Coupling between a hollow drive shaft and the input gear of a wrist reducer. It lets the gear be pushed in endwise, out of sight, at assembly. Distances are in mm from the shaft's end, toward the gear.
- Shaft: steel tube, 58 outside and 47 inside. The joint to it is permanent.
- Gear: external involute spline, module 1.25, 40 teeth, 20°, 52.5 over the tips, from 20 to 49. A 60 mm shoulder follows.
- A 35 mm shaft turns inside.
- Room outside: 130 across.
- 51 N m peak, reversing, at about 1,040 rpm. Play in the spline shows up as play in the arm.
- The teeth slide a little under load, so they must resist wear.
- One per robot, 800 a year.

A hard spline and a weld want different steels, so I keep them apart in one piece of 16MnCr5: only the spline is case-hardened, and the other end stays soft for welding. A 58.04 mm socket slips 8 mm over the tube. Then comes a plain 20 mm neck, which puts the weld 28 mm from the hard teeth.

The neck's 54 mm bore is wider than the 53 mm across the spline's grooves, so the broach passes straight through. The spline is 25 mm long and stops 4 mm short of the gear's shoulder. Its gaps are only 0.02 mm wider than the gear's teeth. Hardening can draw the ring in by 0.05 mm across, and that alone would take 0.05 × tan 20° = 0.018 mm of this play. So the sleeve is quenched on a splined mandrel, which holds it to size, and each one is tried with a spline gauge before it is welded.

A 2.7 mm chamfer at the mouth is deeper than the grooves, so the gear centres itself before the teeth have to find their gaps. The outside is 64 mm, which leaves 5.5 mm of wall over the grooves and 3 mm round the tube.

The model, in FreeCAD:

```python
"""J4 sleeve. z runs toward the gear, and the shaft's end is at z = 1273."""

import math

import FreeCAD as App
import Part
from FreeCAD import Vector

SLIP = 0.04  # a slip fit's play, added to the socket's bore
EDGE = 0.3  # chamfer of the sleeve's edges

MODULE, TEETH, START, END = 1.25, 40, 1293, 1318  # the spline
OUTSIDE, NECK, BORE = 64, 54, 48  # outside, bore of the neck, bore of the spline
SLEEVE_SOCKET, SLEEVE_NECK, SPLINE_PLAY = 8, 20, 0.02  # the neck keeps the weld's heat from the hardened spline
TUBE = 58  # outside of the honed cylinder tube


def polar(radius, angle):
    return Vector(radius * math.cos(math.radians(angle)), radius * math.sin(math.radians(angle)), 0)


def flank(module, teeth, backlash, foot=0.4, top=1):
    """Radius and half angle of an involute tooth at its root and along its flank."""
    pitch = module * teeth / 2
    base, root, tip = pitch * math.cos(math.radians(20)), pitch - 1.25 * module, pitch + top * module
    roll = lambda r: math.tan(math.acos(base / r)) - math.acos(base / r)
    half = lambda r: math.degrees((math.pi / 2 - backlash) / teeth + roll(pitch) - roll(max(r, base)))
    low = max(base, root + foot * module)
    return [(r, half(r)) for r in (root, low, (2 * low + tip) / 3, tip)]


def toothed(side, teeth):
    edges = []
    for k in range(teeth):
        middle, following = 360 * k / teeth, 360 * (k + 1) / teeth
        up = [polar(r, middle - a) for r, a in side]
        down = [polar(r, middle + a) for r, a in side[::-1]]
        curves = [Part.LineSegment(up[0], up[1]), Part.Arc(*up[1:]), Part.LineSegment(up[-1], down[0]),
                  Part.Arc(*down[:3]), Part.LineSegment(down[2], down[3]),
                  Part.LineSegment(down[-1], polar(side[0][0], following - side[0][1]))]
        edges += [curve.toShape() for curve in curves]
    return Part.Wire(edges)


def spline_bore():
    return toothed(flank(MODULE, TEETH, -SPLINE_PLAY / MODULE, top=1.2), TEETH)


def sleeve_blank():
    """A socket for the shaft, a neck, and a bore whose mouth is chamfered to the spline's whole depth."""
    floor = START - SLEEVE_NECK
    start, mouth = floor - SLEEVE_SOCKET, 2 * MODULE + 0.2
    outside, socket, neck, bore = OUTSIDE / 2, (TUBE + SLIP) / 2, NECK / 2, BORE / 2
    inner = [(socket + EDGE, start), (socket, start + EDGE), (socket, floor),
             (neck + EDGE, floor), (neck, floor + EDGE), (neck, START),
             (bore + EDGE, START), (bore, START + EDGE), (bore, END - mouth), (bore + mouth, END)]
    outer = [(outside - EDGE, start), (outside, start + EDGE), (outside, END - EDGE), (outside - EDGE, END)]
    points = [Vector(r, 0, z) for r, z in inner + outer[::-1]]
    face = Part.Face(Part.makePolygon(points + points[:1]))
    return face.revolve(Vector(0, 0, 0), Vector(0, 0, 1), 360)


cutter = Part.Face(spline_bore()).extrude(Vector(0, 0, END - START))
cutter.translate(Vector(0, 0, START))

result = sleeve_blank().cut(cutter)
Part.show(result)
```
